A small air cylinder acts as a halfway stop for a slide and has to stand off the plate that carries both.
- The cylinder's axis must lie 47 mm in front of the plate.
- Its mounting head is 28 mm long, 36 mm high and 26 mm deep, centred on the axis. Two M5 screws pass through it from the front, 24 mm apart vertically and 13 mm behind the head's front end.
- The plate has matching M5 threads and ends 14 mm behind that screw line.
- In front of the head the space belongs to the slide.
- The cylinder pushes up to 157 N along its axis, many times an hour.
- Indoors, dry. 20 needed a year.

Half the head's depth is 13 mm, so the gap to fill is 47 - 13 = 34 mm. A solid 6061 block, milled from flat bar, fills it and lets the cylinder's own screws run through into the plate. Two 5.5 mm holes 24 mm apart are all it needs.

It is 36 mm high like the head, and 26 mm long: 13 mm either side of the screws. That ends flush with the head in front, out of the slide's way, and stays 1 mm inside the plate's edge behind. The length matters, because the push tries to tip the block. 157 N x 47 mm, held over 13 mm from edge to screws, pulls 568 N, or 284 N on each M5, which they hold easily. A pair of loose tubes would give a much narrower foot. The block is anodised all over, as it has no threads or close fits.

The part in FreeCAD (millimetres):

```python
"""Stop spacer. The plate's face lies on z = 0 and the cylinder toward +z; the height runs along y, and the head's front end lies toward +x.
PLATE_Y and MID_Y are the depths of plate and cylinder axis in the machine, from its front."""

import FreeCAD as App
import Part
from FreeCAD import Vector

CLEAR = {2: 2.4, 3: 3.4, 4: 4.5, 5: 5.5, 6: 6.6, 8: 9}
PLATE_Y = 365
MID_Y = 318
HEAD_D = 26
HEAD_H = 36
HEAD_BOLT_X = -13
HEAD_BOLT_Z = 12
SPACER_D = PLATE_Y - MID_Y - HEAD_D / 2


def make_stop_spacer():
    spacer = Part.makeBox(2 * -HEAD_BOLT_X, HEAD_H, SPACER_D, Vector(HEAD_BOLT_X, -HEAD_H / 2, 0))
    holes = [Part.makeCylinder(CLEAR[5] / 2, SPACER_D, Vector(0, s * HEAD_BOLT_Z, 0)) for s in (-1, 1)]
    return spacer.cut(holes)


result = make_stop_spacer()
Part.show(result)
```
